- Bottom plate of a saw's vertical slide. The swivelling head hangs from it.
- Datum: the swivel axis.
- A reducer drops in from above: spigot 196, flange 240, six M10 screws on a 220 circle.
- The slide's upright back plate is 210 wide, with its front face 399 behind the axis. Two 8 mm webs stand on the foot, 96 either side of the middle at the back and opening forwards past the reducer.
- A 32 mm ball screw, 350 behind the axis, is fitted from below.
- A sheet cover, 404 wide inside, is screwed to both sides at 0 and 70 behind the axis.
- Load: 2.3 kN hanging, and 800 N m peak about the axis.
- 60 a year.

This plate sets whether the head turns square to the slide, so flatness and a true bore matter more than strength. The peak torque puts only 800 / 0.11 / 6 = 1.2 kN on each screw.

I take 24 mm S235, plasma-cut, ground on both faces and milled all round. The 196 seat is bored after welding, and the ring under the reducer's 240 flange is skimmed flat in the same set-up, because the webs and back plate would pull a finished bore out of place and a ground face out of flat. A 0.8 mm lead-in at its top guides the spigot.

The outline is 404 wide round the reducer, so the cover lies against its sides, and narrows to 210 at the back plate. The front corners are cut off. Six M10 threads hold the reducer. A 36 mm hole passes the 32 mm screw. Each side has two M5 threads, 13 deep, for the cover.

The part in build123d (millimetres):

```python
"""Slide foot. The swivel axis is x = y = 0, with y to the back; z counts from the machine's floor, so the underside is at 1395."""

import math
from build123d import *

PLATE = 15
SLAB = 24
LEAD_IN = 0.8
MILLED_EDGE = 0.2
BLOCK_H = 42
CARRIAGE_Y = 465
RAM_BACK, RAM_HALF, RAM_LOW, RAM_TOP = CARRIAGE_Y - BLOCK_H, 105, 1395, 2220
RAM_FRONT = RAM_BACK - SLAB
FOOT_TOP = RAM_LOW + SLAB
SCREW_Y = CARRIAGE_Y - 115
Z_COVER_HALF = 202
Z_COVER_SCREWS = [(y, z) for y in (0, 70) for z in (RAM_LOW + SLAB / 2, RAM_TOP + PLATE / 2)]
C_SPIGOT = 196
C_CASE_CIRCLE = 220
ADD = Mode.ADD
CUT = Mode.SUBTRACT


def polar(r, degrees, centre=(0, 0)):
    return centre[0] + r * math.cos(math.radians(degrees)), centre[1] + r * math.sin(math.radians(degrees))


def circle(d, count, start=45, centre=(0, 0)):
    return [polar(d / 2, start + 360 * k / count, centre) for k in range(count)]


def symmetric(half):
    """A whole outline from its right half."""
    return half + [(-u, *rest) for u, *rest in half[::-1] if u]


def plane(axis, level):
    """Sketch plane across an axis: (y, z) across x, (x, z) across y, (x, y) across z."""
    return {"x": Plane.YZ.offset(level), "y": Plane.XZ.offset(-level), "z": Plane.XY.offset(level)}[axis]


def pull(sketch, axis, a, b, mode):
    extrude(sketch, amount=abs(b - a), dir=[math.copysign(axis == k, b - a) for k in "xyz"], mode=mode)


def prism(axis, a, b, outline, mode=ADD):
    """Extrudes an outline from a to b; a third number rounds that corner."""
    with BuildSketch(plane(axis, a)) as sketch:
        Polygon(*[p[:2] for p in outline], align=None)
        for u, v, r in (p for p in outline if len(p) > 2 and p[2]):
            fillet(sketch.vertices().sort_by_distance((u, v, 0))[0], r)
    pull(sketch.sketch, axis, a, b, mode)


def rounds(axis, a, b, d, centres=((0, 0),), mode=ADD):
    with BuildSketch(plane(axis, a)) as sketch:
        with Locations(*centres):
            Circle(d / 2)
    pull(sketch.sketch, axis, a, b, mode)


def holes(axis, a, b, d, centres=((0, 0),)):
    rounds(axis, a, b, d, centres, CUT)


def seat(axis, a, b, d, centre=(0, 0)):
    """A locating bore with a lead-in at b."""
    holes(axis, a, b, d, [centre])
    with Locations(*on(("+" if b > a else "-") + axis, b, [centre])):
        Cone(d / 2, d / 2 + LEAD_IN, LEAD_IN, align=(Align.CENTER, Align.CENTER, Align.MAX), mode=CUT)


def break_edges(sheet, size, feature=chamfer, window=math.inf):
    """A chamfer or fillet on both sides of a sheet's outline, and of each opening whose rim is longer than `window`."""
    faces = sheet.faces().sort_by(SortBy.AREA)
    rims = {face: set(face.edges()) for face in faces}
    skin = [face for face in faces if face.area > 0.9 * faces[-1].area]
    for face in skin:
        skin += [other for other in faces if other not in skin and any(other.normal_at(e @ 0.5).dot(face.normal_at(e @ 0.5)) > 0.999 for e in rims[face] & rims[other])]
    outline = [edge for face in skin for wire in [face.outer_wire(), *face.inner_wires().filter_by(lambda wire: wire.length > window)] for edge in wire.edges()]
    if size:
        feature([edge for edge in outline if outline.count(edge) == 1], size)


C_CASE_SCREWS = circle(C_CASE_CIRCLE, 6, 0)
HERE = [Location()]


def on(face, level, spots=((0, 0),), within=HERE):
    """Places whose z looks out of a face such as "-y", at spots of that axis's sketch plane."""
    turn = Location() if (face[0] == "+") != (face[1] == "y") else Rot(0, 180, 0)
    return [frame * plane(face[1], level).location * Pos(*spot) * turn for frame in within for spot in spots]


edge = MILLED_EDGE

with BuildPart() as p:
    prism("z", RAM_LOW, FOOT_TOP, symmetric([(Z_COVER_HALF - 48, -132), (Z_COVER_HALF, -80), (Z_COVER_HALF, 95), (RAM_HALF, RAM_FRONT)]))
    seat("z", RAM_LOW, FOOT_TOP, C_SPIGOT)
    holes("z", RAM_LOW, FOOT_TOP, 36, [(0, SCREW_Y)])  # the ball screw goes in from below
    holes("z", RAM_LOW, FOOT_TOP, 10, C_CASE_SCREWS)
    for s in (1, -1):
        holes("x", s * Z_COVER_HALF, s * (Z_COVER_HALF - 13), 5, Z_COVER_SCREWS[::2])
    break_edges(p.part, edge, fillet)

result = p.part
```
